Top shell of a window cleaning robot, 60,000 a year. It sheds splashes, offers a grip on both sides and lets out 4 l/s of fan air. Datum: body centre on the glass; X toward the lamps, Y toward the tank, Z outward.

- Belt: rim at Z 50, 2.5 inside a plan of two lobes, R 70, at X ±75, waist 126. Its lip, 1 thick and 2.2 high, stands 3.9 inside.
- 2.9 mm screws from below, Z 50: (111, 46), (104, -51), (50, ±53), (-111, -46), (-104, 51), (-44, -50), (-50, 53).
- Tank neck: X -6 to 29, beyond Y 43.
- M8 socket: X -119. Button bezel, 17.5: X -90.5.
- Board screws: (89.5, ±19), Z 61.5; (-90.5, ±12), Z 58.5.
- Lamps, under the window: (96, ±11), (83, 6); remote receiver: (84, -6).
- Battery pad: (-77.5, -42.5), Z 60.
- Films: window 43 x 52, badge 33.5, label 11.5 x 34.
- Rope pin, 5 mm: X -135.5, top Z 57; 175 N toward -X.
- Fan wires reach Z 82.

The shell has many seats on its inside and a visible outside, so I mould it in ABS with 2 mm walls. Nearly everything draws along Z. Only the finger pockets, 2.2 mm deep, need a side action each, and the same slides form the exhaust slots.

Each side has 17 slots, 2.2 mm wide. Together they open about 480 mm², so 4 l/s leaves at roughly 8 m/s and costs the fan little pressure.

The rim has a rebate that drops over the belt's lip with 0.2 mm of play. Screw posts have 2.3 mm pilots for the 2.9 mm screws.

The rope pin's socket reaches right down to the rim and covers the pin's last 7 mm. Ribs tie it to the end wall and to a cross rib, so that the 175 N doesn't tip it. These ribs start at Z 52.6, just clear of the belt's lip.

The part in CadQuery (millimetres):

```python
"""Cover."""

import cadquery as cq
from math import atan2, cos, degrees, radians, sin, tan

WHEEL_X = 75  # each wheel's axis from the middle
LOBE_R = 70
WAIST_Y = 63
WALL = 2
DRAFT = 0.75
BORE_DRAFT = 0.55
BASE_Z = 19
FLOOR_Z = BASE_Z + WALL
COVER_Z = 50  # belt to cover
SHOULDER_Z = 59
COVER_INSET = 2.5
SHOULDER_INSET = 3.6
CHAMFER_ANGLE = 39.5
LIP_H = 2.2
LAP_PLAY = 0.2
COVER_LAP_INSET = 3.7
DOME_Z = 91.5
DOME_R_ALONG = 385
DOME_R_ACROSS = 115
EDGE_R = 1.8
SHOULDER_R = 2
RIM_R = 3  # where the chamfer meets the scoops' floors
FOOT_R = (2, 1.2)  # at the foot of the fields' and the scoops' walls
SCOOP_R = 188
SCOOP_Y = 32.3  # the scoop's wall from the middle, at the height SCOOP_TOP_Z
SCOOP_TOP_Z = 86
SCOOP_DRAFT = 3.5
SCOOP_FLOOR = (57, 64.6)  # y, z
SCOOP_SLOPE = 4
GRIP_DEPTH = 2.2  # finger pocket in the scoop's wall
GRIP_HALF = 51
GRIP_LOW_Z = 67.3
GRIP_TOP_Z = 83.8
GRIP_END_Z = 78.5
GRIP_R = 1
VENTS = 17
VENT_PITCH = 4.7
VENT_W = 2.2
VENT_LOW_Z = 74.8
FIELD_X = 60.5  # inner end of each sunk field, at the height FIELD_REF_Z
FIELD_HALF = 17.8
FIELD_REF_Z = 74
FIELD_SPREAD = 23.5
FIELD_DRAFT = 11
FIELD_CORNER = 5.5
FIELD_Z = 82.4  # the field's floor, carried on to the middle
FIELD_SLOPE = 7.5
FIELD_CROWN_R = 400
BADGE_D = 33.5
BADGE_Z = 94
BADGE_RIM_D = 36.5
BADGE_FOOT = (44.8, 84)  # diameter, height
BADGE_GROOVE_D = 43.5
BADGE_R = 1.3
FILM = 1  # thickness of window and badge
FILM_SEAT = 0.8
WINDOW_X = (69.5, 108.5, 112.5)  # along the floor: inner edge, outer corners, outer arc
WINDOW_HALF = (15.5, 26)
WINDOW_SINK = 1.3
LABEL_X = 70
LABEL = (11.5, 34, 0.3)
LABEL_SINK = 0.4
BUTTON_X = -90.5
BEZEL_D = 17.5
BEZEL_SINK = 0.3
BEZEL_HOLE_D = 14.4
SOCKET_X = -119
SOCKET_SEAT_Z = 66.4
SOCKET_SEAT_D = 13
SOCKET_THREAD = 8  # M8 x 0.75 locking thread round a 5.5 x 2.5 barrel socket
SOCKET_FLAT = 3.5  # from its axis; it keeps the socket from turning
SOCKET_RIBS = (7, 60.5)  # from its axis, lower edge
ANCHOR = (5, 35)  # the rope's steel pin: diameter, length
ANCHOR_X = -135.5  # the cover's socket just passes the belt's lip
ANCHOR_BOSS = (8.8, 39.5, COVER_Z)  # diameter, top in the base, lower end in the cover
ANCHOR_PLAY = 0.4  # at the mouths of both sockets
ANCHOR_TIE_Z = 52.6  # the ribs of the cover's socket end above the belt's lip
ANCHOR_BRACE = 1.1  # the ribs behind that socket, at their lower edge
ANCHOR_RIB = 1.8
NECK_X = (-6, 29)
NECK_Y = 43
NECK_TOP_Z = 64.8
NECK_CORNER = 5
NECK_PLAY = 0.3
BOSS_D = 6
PILOT_D = 2.3  # for 2.9 screws
SMALL_BOSS_D = 4.6
SMALL_PILOT_D = 1.75  # for 2.2 screws
TOWER_R = 58.5  # case screws, from each wheel's axis
TOWER_ANGLES = [(52, -60, 115, -115), (52, -60, 122, -115)]  # the lamps' end, the socket's end
TOWER_Z = COVER_Z
SEAT_LEAD_IN = 0.4
LAMP_HOLES = [(0, 19), (0, -19)]
LAMPS = [(6.5, 11), (6.5, -11), (-6.5, 6)]  # blue, orange, red
RECEIVER_AT = (-5.5, -6)
LAMP_X = 89.5
LAMP_Z = 61.5
BUTTON_HOLES = [(0, 12), (0, -12)]
SWITCH_Z = 58.5
BATTERY = (54, 28.5, 34.5)  # four 703450 cells on edge, stacked along Y
BATTERY_AT = (-77.5, -42.5)
BATTERY_PAD = (30, 20, 6)  # soft foam on the pack's top and on its outer face
BATTERY_ROOM = 4.5  # for each pad; the cells can swell 10% into the outer one


def slope(angle):
    return tan(radians(angle))


def polar(r, angle):
    return r * cos(radians(angle)), r * sin(radians(angle))


def outline(inset=0.0, z=0.0):
    """The body's plan: two lobes and two waist arcs, all tangent."""
    waist_r = (WHEEL_X**2 + WAIST_Y**2 - LOBE_R**2) / (2 * (LOBE_R - WAIST_Y))
    dx, y = polar(LOBE_R - inset, 90 + degrees(atan2(WHEEL_X, WAIST_Y + waist_r)))
    x, tip, waist = WHEEL_X + dx, WHEEL_X + LOBE_R - inset, WAIST_Y - inset
    return (
        cq.Workplane("XY", origin=(0, 0, z))
        .moveTo(x, -y)
        .threePointArc((tip, 0), (x, y))
        .threePointArc((0, waist), (-x, y))
        .threePointArc((-tip, 0), (-x, -y))
        .threePointArc((0, -waist), (x, -y))
        .close()
        .val()
    )


def slab(*profile):
    """A solid of the body's plan whose side follows the profile."""
    return cq.Workplane(obj=cq.Solid.makeLoft([outline(*point) for point in profile], True))


def pegs(places, d, z0, z1, draft=DRAFT):
    """Round posts, or the pins of holes: d across at z0, narrowing toward z1 (widening, if the draft is negative)."""
    h = abs(z1 - z0)
    axis = cq.Vector(0, 0, z1 - z0)
    posts = []
    for x, y in places:
        foot = cq.Vector(x, y, z0)
        if draft:
            posts.append(cq.Solid.makeCone(d / 2, d / 2 - h * slope(draft), h, foot, axis))
        else:
            posts.append(cq.Solid.makeCylinder(d / 2, h, foot, axis))
    return cq.Workplane(obj=cq.Compound.makeCompound(posts))


def block(x, y, z0, z1, corner=0.0, draft=DRAFT):
    """A rib or pocket over the spans x and y at z0, narrowing toward z1."""
    less = abs(z1 - z0) * slope(draft)
    foot = cq.Sketch().rect(x[1] - x[0], y[1] - y[0])
    top = cq.Sketch().rect(x[1] - x[0] - 2 * less, y[1] - y[0] - 2 * less)
    if corner:
        foot = foot.vertices().fillet(corner)
        top = top.vertices().fillet(corner - less)
    return (
        cq.Workplane("XY", origin=(sum(x) / 2, sum(y) / 2, z0))
        .placeSketch(foot, top.moved(cq.Location((0, 0, z1 - z0))))
        .loft(ruled=True)
    )


def turned(profile):
    """A solid of revolution about an upright axis, from (radius, height) points."""
    return cq.Workplane("XZ").polyline(profile).close().revolve(360, (0, 0, 0), (0, 1, 0))


def both_ends(shape):
    return shape.union(shape.rotate((0, 0, 0), (0, 0, 1), 180))


FIELD = cq.Plane.XY(origin=(0, 0, FIELD_Z)).rotated((0, FIELD_SLOPE, 0))  # floor of the field at the indicator end
FIELD_B = cq.Plane.XY(origin=(0, 0, FIELD_Z)).rotated((0, -FIELD_SLOPE, 0))  # and at the plug end


def dome(t=0.0):
    """The cover's crown, t under its skin."""
    r, z = DOME_R_ACROSS - t, DOME_Z - DOME_R_ACROSS
    y, h = polar(r, 45)
    axis_z = DOME_Z - DOME_R_ALONG
    return (
        cq.Workplane("YZ")
        .moveTo(-y, z + h)
        .threePointArc((0, z + r), (y, z + h))
        .lineTo(y, 0)
        .lineTo(-y, 0)
        .close()
        .revolve(48, (0, axis_z, 0), (1, axis_z, 0))
        .rotate((0, 0, axis_z), (0, 1, axis_z), -24)
    )


def cover_side(t=0.0, low=COVER_Z):
    """The cover's band and chamfer, t under its skin."""
    lean = (SHOULDER_INSET - COVER_INSET) / (SHOULDER_Z - COVER_Z)
    knee = SHOULDER_Z - t * slope((90 - CHAMFER_ANGLE) / 2)
    band = [(COVER_INSET + t + lean * (z - COVER_Z), z) for z in (low, knee)]
    inner = band[1][0] + 11 / slope(CHAMFER_ANGLE)
    return slab(*band, (inner, knee + 11), (inner, 100))


def scoop_wall(t=0.0):
    """The room beside the wall of the finger scoop on the tank's side, t further in."""
    z0, z1 = 30, 100
    r0, r1 = [SCOOP_R + t + (z - SCOOP_TOP_Z) * slope(SCOOP_DRAFT) for z in (z0, z1)]
    return (
        cq.Workplane(obj=cq.Solid.makeCone(r0, r1, z1 - z0))
        .rotate((0, 0, 0), (0, 0, 1), 90)
        .translate((0, SCOOP_Y + SCOOP_R, z0))
    )


def under_scoop(t=0.0):
    floor = cq.Plane.XY(origin=(0, *SCOOP_FLOOR)).rotated((-SCOOP_SLOPE, 0, 0))
    return cq.Workplane(floor).transformed(offset=(-130, -45, -50 - t)).box(260, 80, 50, centered=False)


def field_wall(t=0.0):
    """The room inside the walls of the sunk field at the indicator end, t further out."""
    sections = []
    for z in (56, 96):
        more = t + (z - FIELD_REF_Z) * slope(FIELD_DRAFT)
        x0, x1 = FIELD_X - more, 160
        y0, y1 = [FIELD_HALF + (x - FIELD_X) * slope(FIELD_SPREAD) + more / cos(radians(FIELD_SPREAD)) for x in (x0, x1)]
        section = (
            cq.Sketch()
            .polygon([(x0, -y0), (x1, -y1), (x1, y1), (x0, y0), (x0, -y0)])
            .vertices("<X")
            .fillet(FIELD_CORNER + more)
        )
        sections.append(section.moved(cq.Location((0, 0, z))))
    return cq.Workplane("XY").placeSketch(*sections).loft(ruled=True)


def under_field(t=0.0):
    return (
        cq.Workplane(FIELD)
        .transformed(rotate=(0, 90, 0), offset=(40, 0, -FIELD_CROWN_R))
        .circle(FIELD_CROWN_R - t)
        .extrude(140)
    )


def badge_boss(t=0.0):
    foot_d, foot_z = BADGE_FOOT
    top = BADGE_Z - FILM + FILM_SEAT - t
    boss = turned([(0, foot_z), (foot_d / 2 - 1.1 * t, foot_z), (BADGE_RIM_D / 2 - 0.7 * t, top), (0, top)])
    return boss.faces(">Z").edges().fillet(BADGE_R)


def badge_groove():
    """The shallow moat round the badge's boss, with a sloping outer bank."""
    return pegs([(0, 0)], BADGE_GROOVE_D - 7, 86, 95, -45).rotate((0, 0, 0), (0, 0, 1), 40).cut(dome(0.7))


def shouldered_side():
    return cover_side().edges().filter(lambda e: abs(e.Center().z - SHOULDER_Z) < 0.1).fillet(SHOULDER_R)


def field_floors(skin):
    return skin.faces("%CYLINDER").sort(lambda f: f.Area())[-2:]


def scoop_floors(skin):
    return skin.faces("%PLANE").sort(lambda f: f.Area())[-3:-1]


def cover_skin():
    """The cover's outer form as one solid."""
    spine = (
        dome()
        .intersect(block((-150, 150), (-76, 76), 40, 100, draft=0))
        .cut(both_ends(scoop_wall()))
        .cut(both_ends(field_wall()))
    )
    top = spine.faces("%TORUS").sort(lambda f: f.Area())[-1]
    spine = (
        top.edges()
        .filter(lambda e: abs(e.positionAt(0.5).y) < 68 and abs(e.positionAt(0.5).x) < 125)
        .fillet(EDGE_R)
    )
    skin = (
        spine.union(both_ends(under_scoop().intersect(scoop_wall(1.2))))
        .union(both_ends(under_field().intersect(field_wall(1.2))))
        .intersect(shouldered_side())
    )
    skin = (
        scoop_floors(skin)
        .edges()
        .filter(lambda e: abs(e.positionAt(0.5).y) > NECK_Y and e.Length() > 10)
        .fillet(RIM_R)
    )
    skin = field_floors(skin).edges().filter(lambda e: abs(e.positionAt(0.5).x) < WINDOW_X[1]).fillet(FOOT_R[0])
    return scoop_floors(skin).edges().sort(lambda e: e.Length())[-2:].fillet(FOOT_R[1])


def cover_room(t):
    """All that lies more than t under the cover's skin."""
    grip = block((-GRIP_HALF - t, GRIP_HALF + t), (0, 80), 55, 100, draft=-DRAFT)
    scoop = scoop_wall(t).union(scoop_wall(t + GRIP_DEPTH).intersect(grip)).cut(under_scoop(t))
    return (
        dome(t)
        .intersect(cover_side(t, COVER_Z - 6))
        .cut(both_ends(scoop))
        .cut(both_ends(field_wall(t).cut(under_field(t))))
        .union(badge_boss(t))
    )


def side_cuts():
    """The finger pocket and its row of exhaust slots, on the tank's side."""
    side = cq.Workplane("XZ", origin=(0, 90, 0))
    sag = GRIP_TOP_Z - GRIP_END_Z
    shape = (
        cq.Sketch()
        .segment((-GRIP_HALF, GRIP_END_Z), (-GRIP_HALF, GRIP_LOW_Z))
        .segment((-GRIP_HALF, GRIP_LOW_Z), (GRIP_HALF, GRIP_LOW_Z))
        .segment((GRIP_HALF, GRIP_LOW_Z), (GRIP_HALF, GRIP_END_Z))
        .arc((GRIP_HALF, GRIP_END_Z), (0, GRIP_TOP_Z), (-GRIP_HALF, GRIP_END_Z))
        .assemble()
        .reset()
        .vertices(">Y")
        .fillet(8)
        .reset()
        .vertices("<Y")
        .fillet(2)
    )
    pocket = side.placeSketch(shape).extrude(70).intersect(scoop_wall(GRIP_DEPTH))
    pocket = pocket.faces("%CONE").edges().fillet(GRIP_R)
    vents = []
    for k in range(VENTS):
        x = (k - (VENTS - 1) / 2) * VENT_PITCH
        top = GRIP_TOP_Z - sag * (x / GRIP_HALF) ** 2 - GRIP_R - 0.3
        vent = cq.Sketch().rect(VENT_W, top - VENT_LOW_Z).vertices().fillet(0.8)
        vents.append(vent.moved(cq.Location((x, (top + VENT_LOW_Z) / 2, 0))))
    slots = side.placeSketch(*vents).extrude(70).intersect(scoop_wall(GRIP_DEPTH + WALL + 0.6))
    return pocket.union(slots)


def window_shape(more):
    (x0, x1, x2), (y0, y1) = WINDOW_X, WINDOW_HALF
    shape = (
        cq.Workplane("XY")
        .moveTo(x1, -y1)
        .threePointArc((x2, 0), (x1, y1))
        .lineTo(x0, y0)
        .lineTo(x0, -y0)
        .close()
        .val()
    )
    return shape.fillet2D(2.5, shape.Vertices()).offset2D(more)[0].moved(FIELD.location)


def sunk(shape, depth):
    """The room over a shape that lies so deep under a field's floor, open straight up."""
    face = cq.Face.makeFromWires(shape.translate(cq.Vector(0, 0, -depth)))
    return cq.Workplane(obj=cq.Solid.extrudeLinear(face, cq.Vector(0, 0, 8)))


def over_field_b(height):
    """All that lies more than this height over the floor at the plug end."""
    return cq.Workplane(FIELD_B).transformed(offset=(-150, -30, height)).box(100, 60, 20, centered=False)


def neck(more=0.0, z0=COVER_Z, z1=NECK_TOP_Z):
    """The tank's neck before the cover's side trims it."""
    more += (COVER_Z - z0) * slope(DRAFT)
    return block((NECK_X[0] - more, NECK_X[1] + more), (NECK_Y - more, 75), z0, z1, NECK_CORNER + more)


def at_both_wheels(places):
    """Places given from a wheel's axis, at both wheels; the second set is turned by half a turn."""
    return [(s * (WHEEL_X + x), s * y) for s in (1, -1) for x, y in places]


TOWERS = [at_both_wheels([polar(TOWER_R, a)])[end] for end, angles in enumerate(TOWER_ANGLES) for a in angles]
LAMP_SCREWS = [(LAMP_X + x, y) for x, y in LAMP_HOLES]
BUTTON_SCREWS = [(BUTTON_X + x, y) for x, y in BUTTON_HOLES]
BATTERY_TOP_Z = FLOOR_Z + BATTERY[2]


def anchor_boss(z0, z1, wall_x):
    """A socket for the rope's pin, tied to the end wall over its whole height."""
    tie = block((wall_x, ANCHOR_X - 3), (-ANCHOR_RIB, ANCHOR_RIB), z0, z1, draft=-0.6)
    return pegs([(ANCHOR_X, 0)], ANCHOR_BOSS[0], z0, z1, -DRAFT).union(tie)


def anchor_brace():
    """Holds the cover's socket upright: a tie to a rib from wall to wall, and two gussets that run out into the plug's ribs."""
    side, low = SOCKET_RIBS
    x0, x1, half = SOCKET_X - side, SOCKET_X + side, ANCHOR_BRACE / 2
    brace = block((ANCHOR_X, x0), (-half, half), ANCHOR_TIE_Z, 70, draft=-0.6)
    brace = brace.union(block((x0 - half, x0 + half), (-LOBE_R, LOBE_R), ANCHOR_TIE_Z, 70, draft=-0.6))
    for y in (side, -side):
        brace = brace.union(block((x0, x1), (y - half, y + half), ANCHOR_TIE_Z, 70, draft=-0.6))
    under = (
        cq.Workplane("XZ")
        .polyline([(x0 + 1, ANCHOR_TIE_Z), (x1 + 1, ANCHOR_TIE_Z), (x1 + 1, low), (x1 - 1, low)])
        .close()
        .extrude(LOBE_R, both=True)
    )
    return brace.cut(under)


def keyed(d, flat, z0, z1, x=0.0):
    """A round with one flat, which faces +X."""
    return pegs([(x, 0)], d, z0, z1, 0).intersect(block((x - d, x + flat), (-d, d), z0, z1, draft=0))


def cover_shell():
    """The cover before its finger pockets and slots."""
    window = window_shape(0.15)
    label = cq.Workplane(FIELD_B).center(-LABEL_X, 0).rect(LABEL[0] + 0.4, LABEL[1] + 0.4).val()
    socket, anchor = [(SOCKET_X, 0)], [(ANCHOR_X, 0)]
    mouth_d, mouth_z = ANCHOR[0] + ANCHOR_PLAY, ANCHOR_BOSS[2]
    pin_bore = pegs(anchor, mouth_d, mouth_z, 70, BORE_DRAFT).union(
        pegs(anchor, mouth_d + 2 * SEAT_LEAD_IN, mouth_z, mouth_z + 1, 45)
    )

    room = (
        cover_room(WALL)
        .union(slab((COVER_LAP_INSET, COVER_Z - 1), (COVER_LAP_INSET, COVER_Z + LIP_H + LAP_PLAY)))  # rebate for the belt's lip
        .cut(sunk(window_shape(1.5), WINDOW_SINK + 1.7))  # wall under the window
        .cut(pegs(socket, SOCKET_SEAT_D + 3, SOCKET_SEAT_Z - 2.2, 72, -DRAFT))
        .union(pegs(socket, SOCKET_SEAT_D - 1, SOCKET_SEAT_Z - 2.2, 60, 0))
    )
    for side in (SOCKET_RIBS[0], -SOCKET_RIBS[0]):  # ribs that take a knock on the plug
        across = (side - 0.6, side + 0.6)
        room = room.cut(block((SOCKET_X - 22, SOCKET_X + 16), across, SOCKET_RIBS[1], 80, draft=-0.6))
        room = room.cut(block([SOCKET_X + v for v in across], (-26, 26), SOCKET_RIBS[1], 80, draft=-0.6))
    room = room.cut(anchor_boss(ANCHOR_TIE_Z, 70, -WHEEL_X - LOBE_R).union(anchor_brace()).cut(pin_bore))
    for places, d, pilot, z in (
        (TOWERS, BOSS_D, PILOT_D, TOWER_Z),
        (LAMP_SCREWS, SMALL_BOSS_D, SMALL_PILOT_D, LAMP_Z),
        (BUTTON_SCREWS, SMALL_BOSS_D, SMALL_PILOT_D, SWITCH_Z),
    ):
        room = room.cut(pegs(places, d, z, 80, -DRAFT).cut(pegs(places, pilot, z, 80, BORE_DRAFT)))
    (x, y), (length, width, _), z = BATTERY_AT, BATTERY_PAD, BATTERY_TOP_Z + BATTERY_ROOM
    for k in range(-2, 3):  # press on the battery's upper pad
        dx = length * k / 5
        room = room.cut(block((x + dx - 0.55, x + dx + 0.55), (y - width / 2, y + width / 2), z, 90, draft=-0.55))

    return (
        cover_skin()
        .cut(badge_groove())
        .union(badge_boss())
        .union(pegs(socket, SOCKET_SEAT_D, SOCKET_SEAT_Z, SOCKET_SEAT_Z - 2, 0))
        .cut(pegs([(0, 0)], BADGE_D + 0.3, BADGE_Z - FILM, 96, 0))
        .cut(pegs(socket, SOCKET_SEAT_D, SOCKET_SEAT_Z, 72, 0))
        .cut(sunk(window, WINDOW_SINK))
        .cut(sunk(label, LABEL_SINK))
        .cut(pegs([(BUTTON_X, 0)], BEZEL_D + 0.3, 60, 80, 0).intersect(over_field_b(-BEZEL_SINK)))
        .cut(room)
        # the socket reaches down to the rim, so that the pin stays in it in a fall
        .union(pegs(anchor, ANCHOR_BOSS[0], ANCHOR_TIE_Z, mouth_z).cut(pin_bore))
        .cut(pegs([(LAMP_X + x, y) for x, y in LAMPS + [RECEIVER_AT]], 6, 60, 80, 0))  # light wells
        .cut(pegs([(BUTTON_X, 0)], BEZEL_HOLE_D, 60, 80, 0))
        .cut(keyed(SOCKET_THREAD + 0.3, SOCKET_FLAT + 0.15, 60, 80, SOCKET_X))
        .cut(neck(NECK_PLAY, COVER_Z - 1, 70))
    )


cover = cover_shell().cut(both_ends(side_cuts()))

result = cover
```
